Users want to watch the tubes in a shaker heated to as much as 100 °C while they are covered, and to load with both hands while the cover stays up by itself; 2,000 covers are needed a year. From the block's centre and the rim of the frame it shuts on, that rim is 130 mm wide, with its back at y = 53 and its bowed front at -52 to -57.5, and capped tubes stand up to z = 14. Below the rim the frame's back goes down 23 mm, leaning in by 1 degree. The frame has pairs of hinge cheeks at x = ±38, 13.6 mm apart, with 2.2 mm holes at y = 58.5, z = 0, and a bead 3 mm wide at the middle of its front that stands out 1 mm, with an underside sloping at 35 degrees from 0.6 mm below the rim; the open cover may be pushed back with 30 N at its front edge, and it is wiped with ethanol.

The cover must be clear, warm-proof and springy enough for a latch, so it is polycarbonate, moulded in a polished tool.

It is 17.5 mm high with a 2 mm top, which leaves 1.5 mm over the tube caps.

- **Hinge:** two knuckles, 13 mm wide, fit between the cheeks with 0.3 mm each side. Behind each a heel meets the frame's back at 105 degrees, past upright, so the lid rests there by its own weight. A 30 N push at the front gives 30 × 121 / (2 × 13.6) = 130 N on each heel; this is still to be tested.
- **Latch:** the front tab is an open loop with an arm inside, 1.5 mm thick and about 12 mm long. Its barb snaps 0.6 mm under the bead. The strain is 1.5 × 1.5 × 0.6 / 11.8² = 1%, low enough for daily use. Bending the arm, which is 6.5 mm high, takes 3 × 2350 × 1.83 × 0.6 / 11.8³ = 4.7 N at the barb. The 35 degree underside multiplies that by 3 at a friction of 0.3 and by 14 at 0.6, which polycarbonate on itself can reach, so the lid as drawn needs 14 to 67 N to open, too stiff for a finger. Before the tool is made, the arm must be thinned to 1 mm, which brings the 4.7 N down to 1.4 N, and the barb's upper face must slope at 45 degrees instead of 35, so that the bead's edge slides on it and the factor is only 1.9 to 4. The lid then opens at 3 to 6 N.

The part in build123d (millimetres):

```python
"""Lid. The rim is z = 0."""

from math import cos, radians, sin, tan
from build123d import *

DRAFT = 1
INSIDE_R = 0.5
FRAME_W, FRAME_BACK, FRAME_CORNER, FRAME_FRONT, FRAME_R, FRAME_T = 130, 53, -52, -57.5, 3, 2
LID_H = 17.5
LID_T = 2
HINGE_X = 38
HINGE_W = 13
HINGE_OUT = 5.5
KNUCKLE_R = 3.5
HINGE_HOLE = 2.2
HINGE_Y, LID_OPEN, HEEL_T, LID_BACK = FRAME_BACK + HINGE_OUT, 105, 2, 3.2
TAB_W, TAB_OUT, TAB_Z, TAB_T = 28, 5, (-2, 4.5), 1.4
BEAD_W, BEAD_OUT, BEAD_H, SNAP, BARB_SLOPE, ARM_OUT, ARM_T = 3, 1, 0.6, 0.6, 35, 1.2, 1.5
BARB_Z = -BEAD_H - SNAP * tan(radians(BARB_SLOPE))


def slope(angle):
    return tan(radians(angle))


def bowed(width, back, front, radius, inset=0):
    """A rounded outline whose back and front are each (y at the corners, y in the middle)."""
    with BuildSketch() as outline:
        with BuildLine():
            for x, (corner, middle), other in ((width / 2, back, front), (-width / 2, front, back)):
                Line((x, corner), (-x, corner)) if corner == middle else ThreePointArc((x, corner), (0, middle), (-x, corner))
                Line((-x, corner), (-x, other[0]))
        make_face()
        fillet(outline.vertices(), radius)
        if inset:
            offset(amount=-inset)
    return outline.sketch


def module_plan(inset=0, back=FRAME_BACK):
    return bowed(FRAME_W, (back, back), (FRAME_CORNER, FRAME_FRONT), FRAME_R, inset)


def lid_tab():
    """An open loop; in it a springy arm carries the barb that snaps under the frame's bead."""
    foot, height = Plane.XY.offset(TAB_Z[0]), TAB_Z[1] - TAB_Z[0]
    with BuildPart() as tab:
        with BuildSketch(foot), Locations((0, FRAME_FRONT)):
            RectangleRounded(TAB_W, 2 * TAB_OUT, 2.5)
        extrude(amount=height, taper=0.5)
        with BuildSketch(foot), Locations((0, FRAME_FRONT)):
            Rectangle(TAB_W - 2 * FRAME_T, 2 * (TAB_OUT - TAB_T))
        extrude(amount=height, taper=-0.5, mode=Mode.SUBTRACT)
        with BuildSketch(foot), Locations((BEAD_W / 2 + 0.2, FRAME_FRONT - ARM_OUT)):
            Rectangle(TAB_W / 2 + BEAD_W / 2 - 1, ARM_T, align=Align.MAX)
        extrude(amount=height, taper=0.5)
        with BuildSketch(Plane.YZ), Locations((FRAME_FRONT - BEAD_OUT + SNAP, BARB_Z)):
            Polygon((0, 0), (-1.2, 1.2 * slope(BARB_SLOPE)), (-1.2, TAB_Z[0] - BARB_Z), (-0.7, TAB_Z[0] - BARB_Z), align=None)
        extrude(amount=BEAD_W / 2, both=True)
        extrude(module_plan(0.5), TAB_Z[1], mode=Mode.SUBTRACT)
        extrude(module_plan(-0.3), TAB_Z[0], mode=Mode.SUBTRACT)
    return tab.part


heel = (HINGE_OUT + 0.2 - HEEL_T * sin(radians(LID_OPEN))) / -cos(radians(LID_OPEN))  # meets the frame's back when open
with BuildPart() as lid:
    extrude(module_plan(), LID_H, dir=(0, 0, 1), taper=DRAFT)
    fillet(lid.edges().group_by(Axis.Z)[-1], 1)
    extrude(module_plan(FRAME_T, FRAME_BACK - LID_BACK + FRAME_T), LID_H - LID_T, dir=(0, 0, 1), taper=DRAFT, mode=Mode.SUBTRACT)
    fillet(lid.faces().filter_by(Plane.XY).sort_by(Axis.Z)[-2].edges(), INSIDE_R)
    for x in (-HINGE_X, HINGE_X):
        with BuildSketch(Plane.YZ.offset(x)), Locations((HINGE_Y, 0)):
            Circle(KNUCKLE_R)
            Polygon((0, -HEEL_T), (heel, -HEEL_T), (heel, 0.8), (0, KNUCKLE_R), (1.5 - HINGE_OUT, 2 * KNUCKLE_R), (0.3 - HINGE_OUT, LID_H - 1.5),
                    (-1 - HINGE_OUT, LID_H - 1.5), (-1 - HINGE_OUT, 0), (0, 0), align=None)
            Circle(HINGE_HOLE / 2, mode=Mode.SUBTRACT)
        extrude(amount=HINGE_W / 2, both=True)
        # two slots leave three ribs on the knuckle
        with BuildSketch(Plane.XY.offset(HEEL_T)), Locations((x, FRAME_BACK + 0.3)), GridLocations(5.4, 0, 2, 1):
            Rectangle(3, 20, align=(Align.CENTER, Align.MIN))
        extrude(amount=LID_H, taper=-0.5, mode=Mode.SUBTRACT)
    add(lid_tab())

result = lid.part
```
